On a camera's tilt shaft, 25 mm in diameter, a bronze worm wheel sits against a shoulder. A ball bearing stands 29 mm from the wheel's other face, with a circlip behind it. Design what keeps the wheel on its shoulder. It turns with the shaft and may touch only the bearing's inner ring, which is 28.8 mm across; the outer ring begins just beyond. If somebody pushes the camera sideways, 200 N passes from the wheel to the bearing through this piece. The shaft is stainless steel and the closed housing aluminium, outdoors in summer and winter, and the bearing has to slide off by hand for service. 40 a year.

This is a plain sleeve, turned from 6061-T6 bar and parted off. It is 28.6 mm outside, which uses most of the inner ring's face and still stays off the outer ring. The bore is 25.1 mm, so it slides on the shaft by hand.

That leaves a wall of 1.75 mm and, between the chamfers, about 97 mm² of end face. A 200 N push gives 2.1 MPa there, so strength doesn't matter and aluminium is enough.

The length is the real choice. A sleeve of the full 29 mm could jam between wheel, bearing and circlip if any of them ran slightly over size. I make it 28.8 mm, which leaves 0.2 mm of end play. Small chamfers of 0.3 mm at both ends keep burrs off the bearing. The housing is closed, so it needs no finish.

The part in OpenSCAD (millimetres):

```openscad
// Tilt sleeve.

$fn = 96;

SPINDLE_D = 25;
TILT_WHEEL_X = 24;
TILT_SEAT = 59;
GEAR_W = 12;

SLEEVE_D = 28.6;
SLEEVE_BORE = SPINDLE_D + 0.1;
EDGE = 0.3;

TILT_END_PLAY = 0.2;
TILT_SLEEVE = TILT_SEAT - TILT_WHEEL_X - GEAR_W / 2 - TILT_END_PLAY;

// Every exposed corner has its lead-in.
module sleeve_profile(length) {
    r = SLEEVE_D / 2;
    bore = SLEEVE_BORE / 2;
    polygon([
        [r - EDGE, 0],
        [r, EDGE],
        [r, length - EDGE],
        [r - EDGE, length],
        [bore + EDGE, length],
        [bore, length - EDGE],
        [bore, EDGE],
        [bore + EDGE, 0]
    ]);
}

rotate_extrude()
    sleeve_profile(TILT_SLEEVE);
```
